This is the output gear of a gearbox that turns a robot's corner-sweeping brush at 150 rpm, with 0.05 N·m rated and 0.2 N·m when jammed. Depths run down from the outer face of the gearbox floor. The floor is 1.8 mm thick with a 6.24 mm hole; the cover has a sleeve from 13 to 21.3 mm, its bore narrowing from 8.28 to 8.14 mm. A 12-tooth pinion, module 0.8, shifted +0.3, turns at 450 rpm on a shaft 19.2 mm away, with teeth from 7.7 to 12.8 mm; above it on that shaft a 29.6 mm gear sweeps depths 4.7 to 7.7 mm. A felt seal with a 7.7 mm bore lies at 20.9 to 22.9 mm. The brush has a hexagonal socket, 6.55 mm across flats and 5 mm deep, which starts at 26.4 mm, and an ST2.9 screw holds it from below. The box is greased; hair and grit wait outside. Yearly need: 200,000.

A 3:1 step from 12 teeth gives 36 teeth, and a shift of −0.3 keeps the 19.2 mm centre distance. Gear, shaft and brush drive are one acetal moulding, since acetal runs in plain plastic bearings and no separate shaft has to be fixed.

The teeth are 4.5 mm wide, at depths 8.1 to 12.6 mm, inside the pinion's length. A jam puts 0.2 / 0.0144 = 14 N on them, about 10 MPa. Above the teeth the hub is only 8 mm across, because the neighbouring gear passes 4.4 mm from the axis.

A 6 mm stub runs in the floor's hole, and the shoulder under it takes upward thrust. The post runs in the cover's sleeve and tapers from 8 to 7.7 mm, which is its draft, and still fills the felt.

It ends in a hexagon 6.5 mm across flats and 5 mm long, with a 2.3 mm hole for the screw. A second bore from the top cores out the thick post, and 2 mm of solid plastic between the two holes keeps dirt from passing up through the post.

The part in FreeCAD (millimetres):

```python
"""Side gear. Its post ends in the hexagon that carries the side brush. z is the depth below the gearbox floor's outer face, so the part is drawn upside down."""

import math
import FreeCAD as App
import Part
from FreeCAD import Vector

PILOT = 2.3


def polar(r, angle, z=0.0):
    return Vector(r * math.cos(math.radians(angle)), r * math.sin(math.radians(angle)), z)


def hexagon(flats, z=0.0):
    return Part.makePolygon([polar(flats / math.sqrt(3), 60 * k, z) for k in [0, 1, 2, 3, 4, 5, 0]])


def turned(points):
    """Revolves a section (r, z) about the z axis."""
    section = Part.makePolygon([Vector(r, 0, z) for r, z in [*points, points[0]]])
    return Part.Face(section).revolve(Vector(0, 0, 0), Vector(0, 0, 1), 360)


def tooth_outline(module, teeth, shift, z):
    """Involute spur teeth, 20 degrees, with moulding backlash and round roots; a tooth points along +x."""
    pitch_r, involute = module * teeth / 2, lambda a: math.tan(a) - a
    base_r, root_r, tip_r = pitch_r * math.cos(math.radians(20)), pitch_r + (shift - 1.25) * module, pitch_r + (shift + 0.95) * module
    at_pitch = (math.pi / 2 + 2 * shift * math.tan(math.radians(20)) - 0.1) / teeth + involute(math.radians(20))
    half = lambda r: math.degrees(at_pitch - involute(math.acos(min(base_r / r, 1))))
    low_r = max(base_r, root_r + 0.25 * module)
    flank = (low_r, 0.55 * low_r + 0.45 * tip_r, tip_r)
    edges = []
    for k in range(teeth):
        point = lambda r, hand, tooth=k: polar(r, 360 * tooth / teeth + hand * half(r), z)
        edges.append(Part.Arc(*[point(r, -1) for r in flank]).toShape())
        edges.append(Part.LineSegment(point(tip_r, -1), point(tip_r, 1)).toShape())
        edges.append(Part.Arc(*[point(r, 1) for r in flank[::-1]]).toShape())
        edges.append(Part.Arc(point(low_r, 1), point(root_r, 0, k + 0.5), point(low_r, -1, k + 1)).toShape())
    return Part.Face(Part.Wire(edges))


SHIFT = 0.3
LEVEL_C = (8.1, 12.6)
MODULES = (0.5, 0.6, 0.8)
SIDE_TEETH = 36

gear = tooth_outline(MODULES[2], SIDE_TEETH, -SHIFT, LEVEL_C[0]).extrude(Vector(0, 0, LEVEL_C[1] - LEVEL_C[0]))
post = turned([(0, 0.2), (2.7, 0.2), (3, 0.5), (3, 2), (3.9, 2), (4, LEVEL_C[0]), (4, LEVEL_C[1]), (3.85, 26.4), (0, 26.4)])
gear = gear.fuse(post).removeSplitter()

# The hexagon narrows by 0.5 degrees on each side
drive = Part.makeLoft([hexagon(6.5, 26.4), hexagon(6.5 - 2 * 5 * math.tan(math.radians(0.5)), 26.4 + 5)], True, True)
gear = gear.fuse(drive).removeSplitter()

gear = gear.cut(Part.makeCone(1.9, 1.6, 19.5))
gear = gear.cut(Part.makeCylinder(PILOT / 2, 10, Vector(0, 0, 21.5)))

result = gear
Part.show(result)
```
